Die dust and drawing oil must be kept off the seal of a press-tool gas spring, 8,000 springs a year. The 25 mm rod moves at 0.8 m/s through a housing whose outer face is the datum. A groove 32 mm across runs from 0.8 to 2.3 mm deep; the bore is 29.6 mm in front of it and 26 mm behind. When the rod is fully in, its tip stands 0.5 mm proud and its edge is rounded by 1 mm, so the full diameter begins 0.5 mm deep. The scraping edge must stay on that diameter. It sees no gas pressure, and 0 to 80 °C.

A flat foot holds the ring and a thin lip does the work. The foot is 1.5 mm high, to fill the groove, and its rim stands up to 0.1 mm into the groove's wall so that it sits tight.

The lip leans outward, toward the dirt, and is 0.5 mm thick at its end. Its edge is drawn at 24.6 mm, so it grips the rod by 0.2 mm a side. The rod bends the slanting lip out by 0.2 mm, and that lifts the edge by about 0.25 mm. If the lip sprang from the foot's outer face, its free edge would lie 0.6 mm below the housing's face and the bent edge 0.35 mm. With the rod fully in, this is 0.15 mm up its rounding: the lip would still grip there, as the rod is only 0.01 mm smaller a side, but it would miss the full diameter. So the lip springs from the foot's bore, 0.3 mm below the outer face. Its free edge is 0.9 mm deep and the bent edge 0.65 mm, which is 0.15 mm past the start of the full diameter. The whole ring is as high as its foot, 1.5 mm.

TPU bends enough to be pushed through the 29.6 mm opening and stands up to scraping. It is injection moulded, gated under the foot, with the parting lines at the foot's rim and at the lip's inner corner 0.5 mm behind the scraping edge. The outer mould half thus forms both sides of that edge, and the lip stretches by 0.1 mm a side to come off it.

The part in CadQuery (millimetres):

```python
"""Wiper. A flat foot, and a lip that leans outward onto the rod.

z = 0 is the foot's inner face, 2.3 mm below the housing's outer face; +z points out, toward the dirt.
"""

import cadquery as cq

ROD_D = 25
WIPER_R = 16
WIPER_W = 1.5
WIPER_LIP, WIPER_BORE_R, WIPER_GRIP = 0.5, 13.5, 0.2
EDGE_Z = 1.4  # of the free lip; the rod lifts it by 0.25, and it stays on the full diameter of the bottomed rod
ROOT_Z, ROOT_W = 0.2, 1  # where the lip springs from the foot's bore, 0.3 below the outer face
FOOT_GRIP = 0.1  # of the wiper in its groove

edge = ROD_D / 2 - WIPER_GRIP
wiper = (
    cq.Workplane("XZ")
    .polyline([
        (WIPER_BORE_R, 0), (WIPER_R + FOOT_GRIP, 0), (WIPER_R, WIPER_W), (WIPER_BORE_R, WIPER_W),
        (WIPER_BORE_R, ROOT_Z + ROOT_W),
        (edge + WIPER_LIP, EDGE_Z), (edge, EDGE_Z), (edge + FOOT_GRIP, EDGE_Z - WIPER_LIP),
        (WIPER_BORE_R - FOOT_GRIP, ROOT_Z),
    ])
    .close()
    .revolve(360, (0, 0, 0), (0, 1, 0))
)

result = wiper
```
